Behind the lower front bar of a hand truck stands an upright tube with the strap reel's recoil spring in it. We need the shelf that it stands on. The bar is a steel flat, 32 mm high, and its rear face is 63 mm ahead of the tube's axis. The tube's foot is a flat plate, 92 mm wide and 50 mm deep, held by two M8 bolts, 34 mm to the left and right of the axis. The shelf's top face lies 8 mm below the bar's middle.

The reel's shaft hangs from above, so it puts no weight here, only about 150 N sideways. Allow 300 N downward on the axis for someone leaning on the tube. Rain runs down inside the tube and has to get out through a 26 mm hole in the foot. The frame is powder coated. 2,000 a year.

Someone leaning on the tube sets the thickness. The 300 N acts 63 mm from the weld, which gives 19 Nm. A plate 92 mm wide and 4 mm thick then sees 77 MPa at its root, far below the 355 of S355 steel. The 150 N sideways lies in the plane of the plate and hardly matters.

So it is a flat plate, laser cut, with no bends. Its straight front edge is welded to the back of the bar over the full 92 mm, as wide as the tube's foot. Behind the axis it tapers and ends at 24 mm, with 8 mm corner radii.

A 20 mm hole on the axis lets the rain out below the hole in the foot. The bolts get 9 mm holes, which leave room for the coat and for lining up the shaft. The bracket is coated with the frame.

The model, in CadQuery:

```python
"""Lower bracket."""

import cadquery as cq

BAR_T = 6
BAR_Y = 6
THIN_T = 4
REEL_Y = 75
FOOT_BOLT_X = 34
FOOT_HALF = 46
DRAIN_D = 20  # under the spring housing
BRACKET_EDGE = BAR_Y + BAR_T - REEL_Y

result = (
    cq.Workplane("XY")
    .polyline([(-FOOT_HALF, BRACKET_EDGE), (FOOT_HALF, BRACKET_EDGE), (FOOT_HALF, 14), (20, 24), (-20, 24), (-FOOT_HALF, 14)])
    .close()
    .extrude(-THIN_T)
    .edges("|Z")
    .edges("not <Y")
    .fillet(8)
    .faces(">Z")
    .workplane(origin=(0, 0, 0))
    .hole(DRAIN_D)  # rain leaves the tube through the hole in its foot and this hole
    .rarray(2 * FOOT_BOLT_X, 1, 2, 1)
    .hole(9)
)
```
